A wafer robot's sheet-metal cover comes in two halves that meet at a vertical seam on each side, and this bracket holds both halves at one end of a seam. It stands on a flat horizontal face with two M3 threads, 3.2 mm to each side of the seam and 4 mm inward from the cover's inner surface; each half has a 4 mm hole 8.5 mm from the seam and 5 mm from that face. It carries only the 2 mm covers and the push of a hand, the covers come off often for service, and 800 are needed a year for clean-room use.

The bracket has to join two directions: down into the frame and sideways into the covers. A plain block does both, milled from 6061-T6 and anodised. It is 8 mm thick, so its outer face lies against the cover when the fixing holes are on its centreline.

Two 3.4 mm holes pass down through the 10 mm height. Two M3 threads cross it sideways at mid-height, one for each cover half, so either half can come off alone. The crossing holes miss each other by 8.5 − 1.5 − 3.2 − 1.7 = 2.1 mm. A length of 24 mm leaves 2 mm of metal outside each thread.

The threads run through the full 8 mm. That gives far more engagement than a bent 2 mm tab would, which matters for screws that are undone at every service.

The part in FreeCAD (millimetres):

```python
"""Shell lug."""

import FreeCAD as App
import Part
from FreeCAD import Vector

LUG_W, LUG_L, LUG_H, LUG_FIXING, LUG_PITCH = 8, 24, 10, 6.4, 17
CLEARANCE = {2: 2.4, 2.5: 2.9, 3: 3.4, 4: 4.5, 5: 5.5}


def top(z, points):
    return [(Vector(x, y, z), Vector(0, 0, -1)) for x, y in points]


def left(x, points):
    return [(Vector(x, y, z), Vector(1, 0, 0)) for y, z in points]


def tapped(places, m, depth):
    return [Part.makeCylinder(m / 2, depth, point, way) for point, way in places]


def clearance(places, m, depth):
    return [Part.makeCylinder(CLEARANCE[m] / 2, depth, point, way) for point, way in places]


def drill(piece, holes):
    """Cuts a piece's table of holes."""
    for group in holes.values():
        for hole in group:
            piece = piece.cut(hole)
    return piece


LUG_SCREWS = [(0, side * LUG_FIXING / 2) for side in (-1, 1)]
LUG_HOLES = {
    "fixing": clearance(top(LUG_H, LUG_SCREWS), 3, LUG_H),
    "shell": tapped(left(-LUG_W / 2, [(side * LUG_PITCH / 2, LUG_H / 2) for side in (-1, 1)]), 3, LUG_W),
}

lug = Part.makeBox(LUG_W, LUG_L, LUG_H, Vector(-LUG_W / 2, -LUG_L / 2, 0))
lug = drill(lug, LUG_HOLES)

result = lug
Part.show(result)
```
